The front housing of a milling spindle joins bearings, barrel and machine. Datum: headstock face; distances forward.

- Headstock: 120 mm bore, eight M6 bolts on 137 mm from 22.5°.
- Barrel: 98 mm bore, face at 0, six M5 threads on 108 mm from 45°.
- Bearing sleeve: 86.01 mm across, from 9 to 81 mm, pressed in from the front. Its O-rings sit at 47 and 69 mm; water at 3 bar must circle it between them.
- Front cap: 118.8 mm rim entering 6.8 mm deep, to 81.2 mm; six M5 screws on 100 mm from 15°.
- Lines arrive from the barrel on 109 mm: water at 28° and 208°, purge air to the cap at 90°, oil-air at 356° to the sleeve at 42 mm, drain at 326° from 6 mm.
- 800 N sideways acts at 103 mm.
- Room: 165 mm across.
- 600 a year.

Bearing seat, barrel spigot and mounting face must agree, so all three are ground in one holding. The piece is turned from hollow stainless 420 bar, which resists water and coolant.

The 150 mm flange is 25 mm thick and sinks the M6 heads 7 mm. The load's moment is 800 × 0.103 = 82 N·m, at most about 300 N a bolt. Ahead of the flange the body is 124 mm, which clears the bolt heads.

A chamber 12 mm wide and 99 mm across surrounds the sleeve between its O-rings. Two 5 mm drillings slant inward at 8.5° to reach it from the barrel's circle. The rear O-ring has to cross this chamber on the way in, so a short cone behind it squeezes the ring again. A 15° mouth does the same at the front.

Oil-air and drain turn inward through radial drillings, tapped M5 outside for plugs. Shallow 8 mm pockets on the rear face hold the port seals.

CAD program (build123d, mm):

```python
"""Nose. z runs rearward from the floor of the front cap's recess, 81 mm ahead of the headstock face.
Names in _AT are distances behind the tool face, which is 103 mm ahead of the headstock face.
Angles run anticlockwise as seen from the rear."""

from collections import namedtuple
from build123d import *

Holes = namedtuple("Holes", "circle angles z d depth flat tap tapped", defaults=(False, None, 0))  # depth < 0: forward


def spaced(count, first=0):
    return [first + 360 * k / count for k in range(count)]


def polar(circle, angle, z):
    return Rot(Z=angle) * Pos(circle / 2, 0, z)


M5 = (5, 0.8)
M5_CORE, M5_CLEAR, M5_HEAD = 4.2, 5.5, 9
EDGE = 0.3
ROOT_R = 0.6
SEAT = 0.01
SEAL_POCKET_D, SEAL_POCKET_L = 8, 0.75  # squeezes the 6 x 1 rings between the housings by 25%
SEAL_LEAD, SEAL_LEAD_L = 1.6, 3  # a 15 degree mouth where an O-ring enters a bore
NOSE_D = 124
FLANGE_D = 150
NOSE_AT = 15
FLANGE_AT = 78
BARREL_AT = 103
MOUNT_CIRCLE = 137
CAP_CIRCLE = 100
WATER_IN = 208
SEAL_AIR = 90
BARREL_BORE, WALL_CIRCLE, RECESS_D, RECESS_AT, SPIGOT_L = 98, 108, 119, 22, 5
WAY_CIRCLE, WATER_D, AIR_D, WATER_BACK, WATER_SLANT = 109, 5, 4, WATER_IN - 180, 8.5
CHAMBER_D, CHAMBER_AT, CHAMBER_END_AT, CHAMBER_RAMP_D, CHAMBER_RAMP_L = 99, 39, 51, 87.2, 2
Bearing = namedtuple("Bearing", "bore outside width land")
FRONT = Bearing(45, 75, 16, 55)
FRONT_AT = 34
FRONT_SPACER_L = 22
SHOULDER_AT = FRONT_AT + 2 * FRONT.width + FRONT_SPACER_L
SLEEVE_D = 86
LIP_L = 6
FRONT_LIP_D = 67
OIL_IN, OIL_OUT, OIL_AT, DRAIN_AT = 356, 326, (FRONT_AT + SHOULDER_AT) / 2, SHOULDER_AT + LIP_L + 3
OIL_WAYS = {"feed": (OIL_AT, NOSE_D, OIL_IN), "drain": (DRAIN_AT, FLANGE_D, OIL_OUT)}  # their mouths on the nose
NOSE_L = BARREL_AT - RECESS_AT
SLEEVE_L = SHOULDER_AT + LIP_L - RECESS_AT


def screw_holes(circle, angles, z, way):
    return Holes(circle, angles, z, M5_CORE, 14 * way, tap=M5, tapped=11.5)


def seal_pockets(angles, z, way, gap=0):
    return Holes(WAY_CIRCLE, angles, z, SEAL_POCKET_D, (SEAL_POCKET_L - gap) * way, flat=True)


CAP_SCREWS = spaced(6, 15)
NOSE_SCREWS = spaced(6, 45)
MOUNT_BOLTS = spaced(8, 22.5)
NOSE_SINK = 10
LONG_WAYS = [WATER_IN, SEAL_AIR, OIL_IN, OIL_OUT]
FRONT_WAYS = [*LONG_WAYS, WATER_BACK]
NOSE_HOLES = {
    "bolt counterbores": Holes(MOUNT_CIRCLE, MOUNT_BOLTS, FLANGE_AT - RECESS_AT, 10.5, 7, flat=True),
    "bolt holes": Holes(MOUNT_CIRCLE, MOUNT_BOLTS, NOSE_L, 6.6, -19),  # for ISO 4762 M6
    "cap screw threads": screw_holes(CAP_CIRCLE, CAP_SCREWS, 0, 1),
    "screw counterbores": Holes(WALL_CIRCLE, NOSE_SCREWS, 0, M5_HEAD, NOSE_SINK, flat=True),
    "seal pockets": seal_pockets(FRONT_WAYS, NOSE_L, -1),
}
NOSE_DEEP = {
    "screw holes": Holes(WALL_CIRCLE, NOSE_SCREWS, NOSE_L, M5_CLEAR, NOSE_SINK - NOSE_L - 1),
    "seal air way": Holes(WAY_CIRCLE, [SEAL_AIR], NOSE_L, AIR_D, -NOSE_L - 1),
    **{f"oil {name}": Holes(WAY_CIRCLE, [angle], NOSE_L, AIR_D, z - BARREL_AT - 1)
       for name, (z, _, angle) in OIL_WAYS.items()},
}
SLANTED_WAYS = [polar(WAY_CIRCLE, angle, NOSE_L) * Rot(Y=180 + WATER_SLANT) for angle in (WATER_IN, WATER_BACK)]
SLANTED_L = BARREL_AT - CHAMBER_END_AT + 3
NOSE_CROSS = {f"oil {name}": Holes(d, [angle], z - RECESS_AT, M5_CORE, (d - FRONT_LIP_D) / 2, tap=M5, tapped=6.6)
              for name, (z, d, angle) in OIL_WAYS.items()}


def turned(start, outside, bore=(), edge=EDGE, roots=()):
    """Revolves a section, chamfers its square edges and rounds its roots (diameter, z).
    A step is (diameter, end[, chamfer]); two diameters: a cone."""
    sides = []
    for steps in (outside, bore or [(0, outside[-1][1], 0)]):
        z, side = start, {}
        for d, end, *size in steps:
            for diameter, level in zip(d if isinstance(d, tuple) else (d, d), (z, end)):
                side[diameter / 2, level] = size[0] if size else edge
            z = end
        sides.append(list(side.items()))
    corners = sides[0] + sides[1][::-1]
    points = [Vector(point) for point, _ in corners]
    with BuildSketch(Plane.XZ) as section:
        Polygon(*points, align=None)
        for k, (_, size) in enumerate(corners):
            before, after = points[k] - points[k - 1], points[(k + 1) % len(points)] - points[k]
            if size and before.normalized().cross(after.normalized()).Z > 0.99:
                chamfer(section.vertices().sort_by_distance(points[k])[0], size)
        for d, z in roots:
            fillet(section.vertices().sort_by_distance((d / 2, z))[0], ROOT_R)
    revolve(section.sketch, Axis.Z)


def ring(inner, outer, start, end, mode=Mode.ADD):
    with BuildSketch(Plane.XY.offset(start)) as section:
        Circle(outer / 2)
        if inner:
            Circle(inner / 2, mode=Mode.SUBTRACT)
    extrude(section.sketch, end - start, mode=mode)


def groove(face_d, root_d, start, end):
    ring(*sorted((face_d, root_d)), start, end, Mode.SUBTRACT)


def mouths(holes, cross=False):
    """Where the holes of a pattern begin, each with z pointing into the metal."""
    turn = -90 if cross else 180 * (holes.depth < 0)
    return [polar(holes.circle, angle, holes.z) * Rot(Y=turn) for angle in holes.angles]


UP = (Align.CENTER, Align.CENTER, Align.MIN)


def drilled(patterns, cross=False):
    for holes in patterns.values():
        with Locations(*mouths(holes, cross)):
            Cylinder(holes.d / 2, abs(holes.depth), align=UP, mode=Mode.SUBTRACT)
            if holes.tap:
                Cylinder(holes.tap[0] / 2, holes.tapped, align=UP, mode=Mode.SUBTRACT)


chamber, ramp = CHAMBER_AT - RECESS_AT, CHAMBER_END_AT - RECESS_AT
with BuildPart() as part:
    turned(NOSE_AT - RECESS_AT,
           [(NOSE_D, FLANGE_AT - RECESS_AT, 0.2), (FLANGE_D, NOSE_L, 0.5), (BARREL_BORE - SEAT, NOSE_L + SPIGOT_L)],
           [(RECESS_D, 0), ((SLEEVE_D + SEAL_LEAD, SLEEVE_D), SEAL_LEAD_L), (SLEEVE_D, SLEEVE_L),
            (FRONT.outside, NOSE_L + SPIGOT_L)])
    groove(SLEEVE_D, CHAMBER_D, chamber, ramp)  # water chamber
    with Locations((0, 0, ramp)):  # leads the O-ring out of the chamber
        Cone(CHAMBER_RAMP_D / 2, SLEEVE_D / 2, CHAMBER_RAMP_L, align=UP, mode=Mode.SUBTRACT)
    drilled(NOSE_HOLES | NOSE_DEEP)
    drilled(NOSE_CROSS, cross=True)
    with Locations(*SLANTED_WAYS):  # water to and from the chamber
        Cylinder(WATER_D / 2, SLANTED_L, align=UP, mode=Mode.SUBTRACT)

result = part.part
```
